The arm cylinders of our demolition robot turn on 70 mm pins. At four of these joints each end of the pin needs a seat in the welded structure: eight seats a machine, 240 a year.

Measured outward from the middle of the cylinder's eye:
- the eye ends at 41 mm;
- a 20 mm plate stands at 45 to 65 at every joint;
- a second 20 mm plate stands at 125 to 145 on the second boom, and at 100 to 120 on the roll housing;
- the ears of the cylinder guards begin at 151.

The holes in the plates can be cut to suit. The worst cylinder pushes 636 kN at peak, half on each seat. A slit sleeve, 28 mm long, is wedged in at the outer end to lock the pin, on a cone that begins at 117. Welding will pull the plates about before the pin goes in.

Half of 636 kN has to pass from the pin into one or two plates, depending on the joint. A single piece for all four joints keeps 240 a year in one batch, so I make it long enough for the widest: 108 mm, from 42 to 150. It starts 1 mm from the cylinder's eye, which keeps the pin's bending small, and stops 1 mm short of the guards' ears. On the second boom it stands 3 mm and 5 mm proud of the outermost plate faces, where it is welded.

It is turned from S355 hollow bar with a hole under 66 mm, and ends up 120 mm outside and 70 inside. The 25 mm wall stands up to the wedged sleeve and gives the welds a thick root. The pin itself bears only as far as its cone, from 42 to 117. Even with no help from the sleeve it presses there with 318 kN / (70 x 75) = 61 MPa on average, under a fifth of the steel's yield strength.

The bore goes in at 66 mm and is finished to 70 in line with its partner after welding, because the plates move. Edges have 1 mm chamfers.

The part in CadQuery (millimetres):

```python
"""Ram boss, as finished. Z runs outward from its inner end, which lies 42 mm from the middle of the cylinder's eye."""

import cadquery as cq

bore = 70
d = 120
length = 108
c = 1

result = (
    cq.Workplane("XY")
    .circle(d / 2)
    .circle(bore / 2)
    .extrude(length)
    .edges("%CIRCLE")
    .chamfer(c)
)
```
